If one of the two lift belts of a pallet robot breaks, a sensor must notice it, and this part holds both sensors. The belts run side by side under a steel plate, each 15 mm wide, with their middles 13.5 and 32.5 mm below it and their backs in one upright plane, x = 0. Each sensor is a flat block of 28 × 16 × 10 mm with two M3 screw holes 18 apart along the belt, sees up to 10 mm, and should sit about 4 mm from the belt's back with some adjustment; the plate has two M4 threads at x = 36, 18 mm apart along the belt, and the chassis floor lies 45 mm below the plate. There is no load but vibration, and 200 a year are needed.

One fold is enough: a foot under the plate and an upright face for both sensors. It is cut from 3 mm DC01, folded, then drilled and tapped, and zinc-plated. The 3 mm is there for the M3 threads, which get six turns without nuts.

The face stands 14 mm from the belts, so a 10 mm sensor leaves the 4 mm gap. The foot's two slots let it move 2 mm either way. They run towards the belt, so the sensors keep their height while the gap is set.

The thread pairs are 13.5 and 32.5 mm down, level with the belts. The face is 42 mm high, which covers the lower sensor's edge at 40.5 and stays above the chassis floor. Its width of 34 mm carries the 28 mm sensors with 3 mm to spare at each end.

The model, in CadQuery:

```python
"""Monitor bracket, drawn upside down: z = 0 is the plate's underside, and +z points down to the chassis floor.
x = 0 is the face that carries the sensors, 14 from the belts' backs, and +x points to the belts."""

import cadquery as cq

CLEARANCE = 28
PLATE_T = 6
BASE_TOP = CLEARANCE + PLATE_T
SEAT_H = 45
LIFT_PLATE_Z = BASE_TOP + SEAT_H
PULLEY_Z = 37
PULLEY_L = 19
BELT_Z = PULLEY_Z + PULLEY_L
BELT_LEVELS = [BELT_Z - PULLEY_L / 2, BELT_Z + PULLEY_L / 2]
BRACKET_T = 3
BRACKET_W = 34
BRACKET_FOOT = 34
BRACKET_HOLES, BRACKET_SLOT = [(-22, -9), (-22, 9)], 4  # the slots set the switches' gap
SWITCH_HOLES = 18
MONITOR_H = 42
MONITOR_Z = [LIFT_PLATE_Z - z for z in BELT_LEVELS]
CLEAR = {3: 3.4, 4: 4.5, 5: 5.5, 6: 6.6, 8: 9, 10: 11}
SIDES = (1, -1)


def ears(span, y, x=0):
    return [(x + s * span / 2, y) for s in SIDES]


def switch_screws(levels):
    return [p for z in levels for p in ears(SWITCH_HOLES, z)]


height = MONITOR_H
levels = MONITOR_Z

# folded sheet; the inside radius is one thickness
bracket = (
    cq.Workplane("XZ")
    .polyline([
        (-BRACKET_FOOT, 0),
        (0, 0),
        (0, height),
        (-BRACKET_T, height),
        (-BRACKET_T, BRACKET_T),
        (-BRACKET_FOOT, BRACKET_T),
    ])
    .close()
    .extrude(BRACKET_W / 2, both=True)
    .edges(cq.selectors.NearestToPointSelector((0, 0, 0)))
    .fillet(2 * BRACKET_T)
    .edges(cq.selectors.NearestToPointSelector((-BRACKET_T, 0, BRACKET_T)))
    .fillet(BRACKET_T)
)

bracket = (
    bracket.copyWorkplane(cq.Workplane("XY"))
    .pushPoints(BRACKET_HOLES)
    .slot2D(BRACKET_SLOT + CLEAR[4], CLEAR[4])
    .cutBlind(BRACKET_T)
)

bracket = (
    bracket.copyWorkplane(cq.Workplane("YZ"))
    .pushPoints(switch_screws(levels))
    .hole(2 * 1.5)  # M3
)

result = bracket
```
